This is one strip of a slotted worktop, the one beside the robot's far row of bolts. The strips lie at 160 mm pitch across three steel bearers and are screwed down with M4. Fixtures are held by drop-in nuts for 8 mm slots at 40 mm pitch.

Datum: the strip's centre, x along it. The bearers cross at x = -400, 120 and 400, each with threads at y = ±20. The frame leaves 920 mm of length.

Five steel bushes, 18 mm in diameter, pass through at x = -245, -185, -125, -65 and -5, all at y = -60. An 8 mm dowel passes at x = -215, y = -60. They carry the robot and must not touch the strip. They are 18 mm long and stand on a steel plate whose top lies 1 mm below the bearers' tops; the robot's foot rests on them, over the strip.

The robot's tool can press down with 500 N anywhere. 200 a year, for indoor use.

Slots along the whole length call for an extrusion, and the same 6063-T6 profile can serve every strip of the worktop. It is 159 mm wide, which leaves 1 mm to the next strip, and 918 mm long.

Four slots lie at y = ±20 and ±60. The section is 16 mm deep, which leaves 1 mm under the robot's foot, with hollows behind 3.5 mm walls between the slots. With 500 N in the middle of the 520 mm span it bends about 0.5 mm, at roughly 15 MPa.

The M4 holes go through the floors of the two middle slots, so the screw heads lie below the surface. The bushes get 19 mm holes and the dowel a 10 mm one, which keeps the robot's load out of the strip. These holes interrupt one slot. The sawn ends have a 0.3 mm chamfer on top.

The model, in build123d:

```python
"""Far seat plank."""

from typing import NamedTuple
from build123d import *

DOWN = (0, 0, -1)
CLEARANCE = {3: 3.4, 4: 4.5, 5: 5.5, 6: 6.6, 8: 9}
COUNTERBORE = {3: 6, 4: 8, 5: 9.5, 6: 11, 8: 14}
EDGE_BREAK = 0.3  # on the cut edges that a hand meets, of pieces too long to tumble


class Holes(NamedTuple):
    """Like holes: their mouths, the way in, diameter and depth; pitch if tapped, depth of a counterbore, size of a countersink, stock if reamed."""
    at: list
    way: tuple
    d: float
    depth: float
    pitch: float = 0
    blind: bool = False
    bore: tuple = (0, 0)
    sink: float = 0
    ream: float = 0


def clear(size, at, way, depth, bore=0, sunk=False):
    return Holes(at, way, CLEARANCE[size], depth, bore=(COUNTERBORE[size], bore) if bore else (0, 0), sink=2.24 * size * sunk)


ROBOT_X = -90
CAB_W = 1000
TUBE = 40
OPEN_W = CAB_W - 2 * TUBE
BEARERS_X = (-400, 120, 400)
PLANK_L, PLANK_PITCH, PLANK_W, PLANK_T, PLANKS = OPEN_W - 2, 160, 159, 16, 7
SLOT_PITCH, SLOT_W, SLOT_LIP, SLOT_ROOM_W, SLOT_ROOM_H, PLANK_WALL = 40, 8.2, 4, 16, 8, 3.5  # 8 mm T-slots, for drop-in nuts
PLANKS_Y = [(k - PLANKS // 2) * PLANK_PITCH for k in range(PLANKS)]
FAR_PLANK = 4
PLANK_HOLES = clear(4, [(x, s * SLOT_PITCH / 2, -SLOT_LIP - SLOT_ROOM_H) for x in BEARERS_X for s in (-1, 1)], DOWN, PLANK_T - SLOT_LIP - SLOT_ROOM_H)
FOOT_T = 14
BOLTS_X, BOLT_Y = [-155 + 60 * k for k in range(5)], 100
DOWELS_AT = [(-125, BOLT_Y), (55, -BOLT_Y)]
BASE_DOWEL = (8, 40)
BOLT_HOLES = clear(8, [(x, s * BOLT_Y, FOOT_T) for x in BOLTS_X for s in (-1, 1)], DOWN, FOOT_T)
SEAT_D = 18


def seat_holes(plank):
    """Where bushes and a dowel pass through a plank."""
    def through(points, d):
        return Holes([(ROBOT_X + x, y - PLANKS_Y[plank], 0) for x, y, *_ in points if y * PLANKS_Y[plank] > 0], DOWN, d, PLANK_T)

    return through(BOLT_HOLES.at, SEAT_D + 1), through(DOWELS_AT, BASE_DOWEL[0] + 2)


ON_FLOOR = (Align.CENTER, Align.CENTER, Align.MIN)


def drill(*groups):
    """Cuts groups of holes in the part that is being built. A blind thread has three pitches of core hole under it, a blind reamed hole a millimetre."""
    for g in groups:
        with Locations(*[Plane(p, z_dir=g.way) for p in g.at]):
            Cylinder(g.d / 2, g.depth, align=ON_FLOOR, mode=Mode.SUBTRACT)
            if g.blind:
                Cylinder((g.d - g.pitch - g.ream) / 2, g.depth + (3 * g.pitch or 1), align=ON_FLOOR, mode=Mode.SUBTRACT)
            if g.bore[0]:
                Cylinder(g.bore[0] / 2, g.bore[1], align=ON_FLOOR, mode=Mode.SUBTRACT)
            if g.sink:
                with Locations((0, 0, -0.6)):
                    Cone(g.sink / 2 + 0.6, g.d / 2, (g.sink - g.d) / 2 + 0.6, align=ON_FLOOR, mode=Mode.SUBTRACT)


def outline(points, plane=Plane.XY):
    """A sketch through corners (x, y) or (x, y, radius)."""
    with BuildSketch(plane) as s:
        with BuildLine():
            Polyline(*[p[:2] for p in points], close=True)
        make_face()
        for x, y, r in (p for p in points if len(p) > 2):
            fillet(s.vertices().sort_by_distance((x, y, 0))[0], r)
    return s.sketch


def mirrored(half):
    """A whole outline from its half at x > 0."""
    return [*half, *[(-p[0], *p[1:]) for p in reversed(half)]]


def plank_section():
    """Outline and hollows of the T-slot profile, across y, with its top at 0."""
    neck, room, floor = SLOT_W / 2, SLOT_ROOM_W / 2, -SLOT_LIP - SLOT_ROOM_H
    slot = mirrored([(neck, 0, 0.5), (neck, -SLOT_LIP, 0.4), (room, -SLOT_LIP, 0.4), (room, floor, 1)])
    top = [(y * SLOT_PITCH + u, *rest) for y in (1.5, 0.5, -0.5, -1.5) for u, *rest in slot]
    edge = [(-PLANK_W / 2, 0, 1), (-PLANK_W / 2, -PLANK_T, 1), (PLANK_W / 2, -PLANK_T, 1), (PLANK_W / 2, 0, 1)]
    half = SLOT_PITCH / 2 - room - PLANK_WALL
    rim = (2 * SLOT_PITCH - half, PLANK_W / 2 - PLANK_WALL)
    spans = [(y * SLOT_PITCH - half, y * SLOT_PITCH + half) for y in (-1, 0, 1)] + [rim, (-rim[1], -rim[0])]
    return edge + top, [[(a, PLANK_WALL - PLANK_T, 1), (b, PLANK_WALL - PLANK_T, 1), (b, -PLANK_WALL, 1), (a, -PLANK_WALL, 1)] for a, b in spans]


def drilled_plank(*holes):
    section, hollows = plank_section()
    with BuildPart() as p:
        extrude(outline(section, Plane.YZ), PLANK_L / 2, both=True)
        for hollow in hollows:
            extrude(outline(hollow, Plane.YZ), PLANK_L / 2, both=True, mode=Mode.SUBTRACT)
        broken_ends = mirrored([(PLANK_L / 2, -PLANK_T), (PLANK_L / 2, -EDGE_BREAK), (PLANK_L / 2 - EDGE_BREAK, 0)])
        extrude(outline(broken_ends, Plane.XZ), PLANK_W, both=True, mode=Mode.INTERSECT)
        drill(PLANK_HOLES, *holes)
    return p.part


result = drilled_plank(*seat_holes(FAR_PLANK))
```
